Please design the tube of a water cannon's nozzle; 120 a year. Distances run forward from the tilt axis.

The tube joins a housing whose face is at 66, with a 60 mm bore 12 deep and four M5 threads on a 76 mm circle. It must seal there at 12 bar.

Inside, a 26 mm long spider, 51.05 mm in diameter, is held fast from 154. It carries a baffle with a 45 degree cone, 18 mm across at 259 and 52 at 276. Water must leave between tube and cone through about 1,100 mm².

Outside, a fixed collar with a 66 mm bore covers 88 to 178. Ahead of it a sleeve, also bored 66, covers 178 to 266 and slides 25 mm forward. It must be sealed, and must run on two split plastic rings, 66 x 63 x 6. The water carries grit.

I turn it from 6061-T6 tube, since it is light, and anodise it, since the gritty water calls for a hard skin. The rings and the O-ring stay in the tube's grooves, so the sliding wears the sleeve's bore, which needs a hard skin too.

A 59.9 mm plug with an O-ring enters the housing, behind an 88 mm flange. At 12 bar the water can push the joint apart with at most 1.2 x 2,827 = 3.4 kN, or 0.85 kN on each M5.

The spider goes in from the rear through a 51.6 mm bore to a 51 mm seat. Heating the tube from 20 to 100 °C opens the seat by 0.09 mm, more than the 0.05 of interference.

The mouth is bored 48 mm and ends at 266 with a 4 mm chamfer parallel to the cone. The gap is 8.5 mm, which gives π x (24 + 18) x 8.5 = 1,120 mm².

Ring grooves start at 204 and 256, so the sleeve stays on both rings at each end of its stroke. The O-ring lies between them. Here the tube is 65.6 mm in diameter, so metal never touches metal.

The part in CadQuery (millimetres):

```python
"""Barrel."""

import cadquery as cq

CLEAR = {3: 3.4, 4: 4.5, 5: 5.5, 6: 6.6, 8: 9, 10: 11, 12: 13.5}
SPINDLE_D = 60
GROOVE_W = 4.15
GROOVE_DEPTH = 2.4
OUTLET, OUTLET_D, OUTLET_PCD, BARREL_D, BARREL_END, SPIDER_AT = 66, 88, 76, 66, 266, 154
SLEEVE_AT = 178
GUIDE_RINGS, GUIDE_RING_D, GUIDE_RING_W, SLIDE_D = (204, 256), 63, 6, 65.6  # the sleeve runs on two PTFE rings, clear of the barrel


def turned(*points):
    """Revolves a half section of (diameter, z) or (diameter, z, chamfer) about the Z axis."""
    flat, section = [cq.Vector(p[0] / 2, p[1], 0) for p in points], []
    for k, (p, here) in enumerate(zip(points, flat)):
        if len(p) == 3:
            for other in (flat[k - 1], flat[(k + 1) % len(flat)]):
                section.append(here + (other - here).normalized() * p[2])
        else:
            section.append(here)
    return cq.Workplane("XZ").polyline([(v.x, v.y) for v in section]).close().revolve(360, (0, 0, 0), (0, 1, 0))


def groove(d, z, depth=GROOVE_DEPTH, width=GROOVE_W):
    return (d, z), (d - 2 * depth, z), (d - 2 * depth, z + width), (d, z + width)


SPIDER_D = 51
SPIDER_H = 26
APPROACH_D = 51.6


def make_barrel():
    plug, seat = SPINDLE_D - 0.1, BARREL_D - 0.1
    rear, front = (groove(SLIDE_D, z, (SLIDE_D - GUIDE_RING_D) / 2, GUIDE_RING_W) for z in GUIDE_RINGS)
    barrel = turned(
        (APPROACH_D, OUTLET - 11, 0.5), (plug, OUTLET - 11, 0.8), *groove(plug, OUTLET - 8), (plug, OUTLET),
        (OUTLET_D, OUTLET, 0.5), (OUTLET_D, OUTLET + 10, 1), (seat, OUTLET + 10), (seat, SLEEVE_AT - 1), (SLIDE_D, SLEEVE_AT),
        *rear, *groove(SLIDE_D, BARREL_END - 30, GROOVE_DEPTH - 0.1), *front, (SLIDE_D, BARREL_END, 1), (48, BARREL_END, 4),
        (48, SPIDER_AT + SPIDER_H), (SPIDER_D, SPIDER_AT + SPIDER_H), (SPIDER_D, SPIDER_AT), (APPROACH_D, SPIDER_AT - 2),
    )
    holes = (
        cq.Workplane("XY", origin=(0, 0, OUTLET))
        .polarArray(OUTLET_PCD / 2, 45, 360, 4)
        .circle(CLEAR[5] / 2)
        .extrude(10)
    )
    return barrel.cut(holes)


result = make_barrel()
```
